Green stems up to 14 mm rest in this lever of a pair of pruning shears while a flat blade slides past it, pressed on by a 58 N spring at the pivot. From the pivot axis, with the jaw toward +Y, the handle toward +X and the blade's face at Z = 0, it must turn with a bolt of 6.9 mm diameter with two flats 5.35 mm apart, hold a 4 mm stop pin at (4.4, -11.7) with its tail flush, carry on its bow a crimped zinc boss, slotted 4.1 mm wide for the strip, that seats a spring's end at (14, -27), butt the other lever at X -1 below that, and trap a 4 mm locking stud that rises to (6.5, -42) and is then pushed sideways with 28 N; the shank lies centred on Z = 0 and enters a moulded grip that ends at Y -140. It sees 300 N up to 135 mm from the pivot and 1.5 m drops, and we need 200,000 a year from steel no thicker than 4.5 mm.

Toughness matters more than edge life here, so the lever is stamped from 4 mm C45 and tempered to 46 HRC. Its bow is 7.7 mm wide beside the spring. The full squeeze, 300 N × 108 mm over 4 × 7.7² / 6 mm³, gives 820 MPa there, or about 1,125 MPa with the curvature, against a yield near 1,300 MPa.

The concave jaw keeps a stem from sliding out. Its face is ground 0.05 mm hollow, from 12 mm behind the pivot to 55 mm ahead, so the blade touches behind the pivot and where the edges cross. A steep 60° bevel leaves a strong shearing corner.

The 7 mm hole has flats 5.5 mm apart, broached to key the bolt. The stop pin's hole is 4.1 mm, with a countersink for a flush tail. A 1.8 mm joggle centres the shank on Z = 0. In the lobe, a notch open at the bottom takes the stud, and its finger leans in to undercut the stud by 0.4 mm, so the sideways push traps it.

The model, in CadQuery:

```python
"""Hook half."""

from math import asin, cos, degrees, radians, sin, sqrt, tan
import cadquery as cq

STRIP, FACE_STOCK = 4, 0.2  # the strip, and what is ground off the cutting faces
JAW = STRIP - FACE_STOCK
OPEN = 34
JOGGLE_WAY, JOGGLE_AT = -45, 15.5  # the joggle brings each shank into the cutting plane; it starts this far along this way
JOGGLE_ANGLE, JOGGLE_R = 15, 8
JOGGLE_DROP = JAW - STRIP / 2
JOGGLE_RUN = JOGGLE_DROP / tan(radians(JOGGLE_ANGLE))
JOGGLE_BROW = JOGGLE_AT + (JOGGLE_R + STRIP) * tan(radians(JOGGLE_ANGLE / 2))
RIDE_Y, SET_TO, SET_DEPTH = -12, 55, 0.05  # deepest at the pivot, which is as much as 0.28 of set at the tip
SET_X = JOGGLE_AT * sqrt(2) + RIDE_Y  # the wheel stays short of the joggle
BOW = [(8.5, -7, 6), (27.5, -17.5, 18.5)]
WINDOW = [(12, -35, 10), (18.5, -27.5, 6), (11, -17, 16)]
TANG = [(22.5, -37, 10), (23.5, -46.5, 8), (19, -62, 25), (29, -113, 40), (28.5, -131, 5), (17.5, -131, 5), (11.5, -62, 30), (13, -45, 2)]  # widens to lock the grip on
BUTT_X, NOTCH_Y = 1, -40  # the two lobes butt together when the jaws are shut
FINGER = [(3.4, NOTCH_Y, 1.5), (4.7, -49, 1.2), (-BUTT_X, -39.5, 3)]  # undercuts the catch pin by 0.4; its back is a ramp that throws a stray catch off
KEEPER_LOBE = [(9, -45, 1.5), (9, NOTCH_Y, 2), *FINGER, (-BUTT_X, -35, 1.5)]
HOOK_BACK = [(-10.5, 2, 15), (-19, 22, 36), (-10.5, 45.5, 50)]
HOLLOW = (-6.5, 40, 35)  # the hook's cutting edge
HOOK = [(-5, -16.5, 6), (-10.5, -8.5, 10), *HOOK_BACK, (3, 61.5, 3.5), (7.5, 56, 3), HOLLOW, (-5.5, 15, 11), (8.5, 9, 9)]
HEEL_Y = -4.5
HOOK_HALF = BOW + TANG + KEEPER_LOBE + WINDOW + HOOK
HOOK_BEVEL = [(5, 14), (-5.5, 17, 7), HOLLOW, (11, 60)], 60, -0.4  # runs out below the face, so that the whole shearing corner is ground
HOOK_CHAMFER = [(16.5, 77.5), *HOOK_BACK[::-1], (-13, -8)], 45, JAW - 0.8
BORE = 7
FLATS = 5.5
STOP_HOLE = 4.1
STOP_HEAD_D = 5.5
STOP_R = 12.5
STOP_SINK = 5  # its tail is set flush in the hook's otherwise plain face, as 4 mm strip takes no tight lug
STOP_ANGLE = degrees(asin((HEEL_Y - STOP_HEAD_D / 2) / STOP_R)) - OPEN
STOP_AT = (STOP_R * cos(radians(STOP_ANGLE)), STOP_R * sin(radians(STOP_ANGLE)))


def contour(sketch, corners, close=True):
    """Lines and tangent arcs through corners x, y, radius."""
    points = [cq.Vector(corner[0], corner[1]) for corner in corners]
    count = len(corners)
    arcs = []
    for i in range(count) if close else range(1, count - 1):
        point, radius = points[i], corners[i][2]
        back = (points[i - 1] - point).normalized()
        ahead = (points[(i + 1) % count] - point).normalized()
        half = back.getAngle(ahead) / 2
        setback = radius / tan(half)
        middle = point + (back + ahead).normalized() * (radius / sin(half) - radius)
        arcs.append((point + back * setback, middle, point + ahead * setback))

    start = arcs[-1][2] if close else points[0]
    sketch = sketch.moveTo(start.x, start.y)
    for first, middle, last in arcs:
        sketch = sketch.lineTo(first.x, first.y).threePointArc((middle.x, middle.y), (last.x, last.y))
    return sketch.close() if close else sketch.lineTo(points[-1].x, points[-1].y)


def lever(corners):
    """One thickness of strip: the head, joggled down to the shank, lobe and tang, with its cutting face ground."""
    joggle = [(-80, JAW), (JOGGLE_BROW, JAW, JOGGLE_R + STRIP), (JOGGLE_BROW + JOGGLE_RUN, STRIP / 2, JOGGLE_R), (140, STRIP / 2)]
    outline = contour(cq.Workplane("XY"), corners).extrude(2 * STRIP)
    top = (
        contour(cq.Workplane("XZ"), joggle, close=False)
        .lineTo(140, -STRIP)
        .lineTo(-80, -STRIP)
        .close()
        .extrude(100, both=True)
        .rotate((0, 0, 0), (0, 0, 1), JOGGLE_WAY)
        .intersect(outline)
        .faces()
        .filter(lambda face: face.normalAt().z > 0.5)
    )
    part = cq.Workplane("XY")
    for face in top.vals():
        part = part.union(cq.Workplane(obj=face.thicken(-STRIP)))
    ground = (
        cq.Workplane("XY")
        .box(100, 140, STRIP, centered=(False, True, False))
        .translate((JOGGLE_AT - 100, 0, -STRIP))
        .rotate((0, 0, 0), (0, 0, 1), JOGGLE_WAY)
    )
    return part.cut(ground)


def bevel(corners, angle, z):
    """What the wheel takes off: the metal lies left of the path and rises from height z."""
    rise = STRIP + 0.5
    run = rise / tan(radians(angle))
    path = contour(cq.Workplane("XY"), corners, close=False).wire().val()
    (x0, y0), (x1, y1) = corners[0][:2], corners[1][:2]
    way = cq.Vector(x1 - x0, y1 - y0, 0)
    section = cq.Plane(origin=(x0, y0, z), xDir=cq.Vector(0, 0, 1).cross(way), normal=way)
    return (
        cq.Workplane(section)
        .polyline([(-run / 4, -rise / 4), (run, rise), (-run / 4, rise)])
        .close()
        .sweep(path, transition="transformed")
    )


def flatted(d, across):
    """The pivot's section in the hook: round, with two flats."""
    flats = cq.Workplane("XY").rect(2 * d, across).extrude(STRIP)
    return cq.Workplane("XY").circle(d / 2).extrude(STRIP).intersect(flats)


def make_hook_half():
    hollow_grind = (
        cq.Workplane("YZ", origin=(SET_X, 0, 0))
        .polyline([(RIDE_Y, 0), (SET_TO, 0), (0, SET_DEPTH)])
        .close()
        .extrude(-30)
    )
    return (
        lever(HOOK_HALF)
        .cut(flatted(BORE, FLATS))
        .copyWorkplane(cq.Workplane("XY", origin=(0, 0, JAW)))
        .pushPoints([STOP_AT])
        .cskHole(STOP_HOLE, STOP_SINK, 90)
        .cut(hollow_grind)
        .cut(bevel(*HOOK_BEVEL))
        .cut(bevel(*HOOK_CHAMFER))
    )


result = make_hook_half()
```
